Front half of the weather cover for a robot's pan-tilt head; it also carries the face display. Origin: where the tilt axis crosses the pan axis; y forward, z up.

- Metal cheeks: front edges at y = 32, M4 threads 63 mm to each side, z = −39.
- Camera pods turn outside the head; their inner faces are flat for 60 mm round the hubs, 83 mm to each side. Beyond the flats their round bodies reach in to 79.5. Their 50 mm hubs pass through the cover's sides on the tilt axis. Foam rings on the cheeks reach 77 mm out and should be squeezed by about 2.
- Turntable: 142 mm across, top at z = −87, with foam to 148 round its rim. Fixed foot below: 143 across, top at −111.
- Rear cover: pulled on by two M4 screws, 48 to each side, z = 96, meeting this part at y = 7.8. Foam 3 mm thick between the edges, squeezed to 2. The rear cover's lip, 2 mm thick, runs inside this part's wall as far as y = 7.8, with 0.4 of play.
- Display 120 × 76 mm, visible area 108 × 65, behind a 3 mm arched window 130 × 106.
- Sun, rain to IP54; 120 a year.

The shell needs a window ledge, bosses and a round neck in one piece, and only 120 are made a year. It is printed in ASA, then filled, sanded and painted.

The walls are 3 mm and the head is 156 mm wide. That leaves 5 mm to the pods' flats, but only 1.5 to their round bodies, and puts the inner faces at 75 mm, where they squeeze the cheek foam from 7 to 5.

The face is 6 mm thick. A 3 mm recess takes the window flush with 0.5 mm of play, and a 108 × 65 opening in the remaining ledge shows the display.

Two bosses with 6.1 mm under the screw heads sit on the cheeks. Two more near the crown end at the meeting plane and hold threaded inserts in 5 mm holes. As these bosses meet the rear cover's, they set how far the foam is squeezed.

The neck is 152 mm outside and 146 inside, so it presses on the turntable's foam. It hangs 2 mm below the foot's top edge, which keeps rain from running in.

The part in CadQuery (millimetres):

```python
"""Head front. Here the origin is on the floor under the pan axis, 1477 below the brief's, and the front looks toward -y."""

import math
import cadquery as cq

WALL = 3
HEAD_Z = 1330
FOOT_H = 36
NECK_D, TABLE_Z, TILT_Z, HEAD_TOP = 152, 1390, 1477, 1600
HEAD_W, HEAD_FRONT, HEAD_BACK, ROOF_R = 156, -78, 84, 105
WINDOW_W, WINDOW_Z, WINDOW_TOP, HEAD_SCREW_Z = 130, 1462, 1568, 1438
CHEEK_X = 56
CHEEK_T = 14
CHEEK_W = 64
POD_HUB_D = 50
SIDES = (1, -1)


def block(x, y, z):
    """A box over three ranges; a single number is a half width."""
    spans = [sorted(v) if isinstance(v, tuple) else (-v, v) for v in (x, y, z)]
    size = [b - a for a, b in spans]
    return cq.Workplane("XY").box(*size, centered=False).translate(tuple(a for a, _ in spans))


def facing(y=0, z=0):
    """A sketch plane as seen from the front: x to the right, z up, and its normal toward -y."""
    return cq.Workplane("XZ", origin=(0, y, z))


def arch(width, low, top, radius, corner):
    """An outline with an arched top, as of the head and its window."""
    eaves = top - radius + math.sqrt(radius**2 - (width / 2) ** 2)
    return (
        cq.Sketch()
        .arc((width / 2, eaves), (0, top), (-width / 2, eaves))
        .segment((-width / 2, low))
        .segment((width / 2, low))
        .close()
        .assemble()
        .vertices(">Y")
        .fillet(corner)
        .reset()
    )


def head_body(inset=0):
    rows = [(HEAD_FRONT, 6), (HEAD_FRONT + 2, 2), (HEAD_FRONT + 8, 0), (35, 0), (56, 4), (72, 11), (HEAD_BACK - 3, 19), (HEAD_BACK, 26)]  # y, and how far the outline draws in
    if inset:
        rows = [(HEAD_FRONT + 2 * inset, 1), (HEAD_FRONT + 8, 0), (35, 0), (55, 4), (71, 11), (HEAD_BACK - inset - 1, 19)]
    outlines = [
        arch(HEAD_W - 2 * (k + inset), TABLE_Z - WALL + inset, HEAD_TOP - k - inset, ROOF_R - k - inset, 16 - inset).moved(cq.Location(cq.Vector(0, 0, -y)))
        for y, k in rows
    ]
    return facing().placeSketch(*outlines).loft(ruled=True)


def window_outline(spare=0):
    return arch(WINDOW_W + 2 * spare, WINDOW_Z - spare, WINDOW_TOP + spare, 125 + spare, 8 + spare)


HEAD_BOSS = 6.1  # under the screws' heads, a whole number of layers above the bed
HEAD_SEAM = 2
ROOF_SEAM = 0.2 - HEAD_SEAM  # the front shell's edge
LAP = 7.8  # the back shell's lip runs under the seam and its foam, and ends on a whole layer
CROWN_SCREWS, CROWN_BOSS = [(s * 48, 1573) for s in SIDES], 15  # they draw the shells together until their bosses meet
HEAD_HOLE = POD_HUB_D + 2


def crown_bosses(y0, y1):
    bosses = facing(y1).pushPoints(CROWN_SCREWS).circle(CROWN_BOSS / 2).extrude(y1 - y0)
    for x, z in CROWN_SCREWS:
        bosses = bosses.union(block((x - math.copysign(CROWN_BOSS / 2, x), 2 * x), (y0, y1), (z, HEAD_TOP)))
    return bosses


spots = [(s * (CHEEK_X + CHEEK_T / 2), HEAD_SCREW_Z) for s in SIDES]
spot_y = -CHEEK_W / 2

bosses = crown_bosses(HEAD_FRONT + WALL, -LAP)
for x, z in spots:
    bosses = bosses.union(block((x - math.copysign(7, x), x * 2), (spot_y, -100), (z - 7, z + 7)))

body = head_body()
neck = cq.Workplane("XY", origin=(0, 0, HEAD_Z + FOOT_H - 2)).circle(NECK_D / 2).extrude(TABLE_Z - HEAD_Z - FOOT_H + 1.7)
neck_bore = cq.Workplane("XY", origin=(0, 0, HEAD_Z)).circle(NECK_D / 2 - WALL).extrude(TABLE_Z - HEAD_Z)
pod_hole = cq.Workplane("YZ", origin=(-HEAD_W, 0, TILT_Z)).circle(HEAD_HOLE / 2).extrude(2 * HEAD_W)

shell = (
    body.cut(head_body(WALL))
    .union(bosses.intersect(body))
    .union(neck)
    .cut(neck_bore)
    .cut(block(CHEEK_X + CHEEK_T + 0.5, CHEEK_W / 2 + 0.5, (TABLE_Z - 0.5, TABLE_Z + 1)))
    .cut(pod_hole)
    .cut(block(200, (-0.2, 200), 2000))
    .cut(facing(spot_y).pushPoints(spots).circle(4.5 / 2).extrude(8))
    .cut(facing(spot_y - HEAD_BOSS).pushPoints(spots).circle(7.6 / 2).extrude(80))
    .cut(block(200, (ROOF_SEAM, 0), (TABLE_Z, 2000)))
    .cut(facing(HEAD_FRONT).placeSketch(window_outline(0.5)).extrude(-WALL))
    .cut(block(54, (HEAD_FRONT, HEAD_FRONT + 2 * WALL), (WINDOW_Z + 12, WINDOW_Z + 77)))
    .cut(facing(-LAP).pushPoints(CROWN_SCREWS).circle(5 / 2).extrude(11))
)

result = shell
```
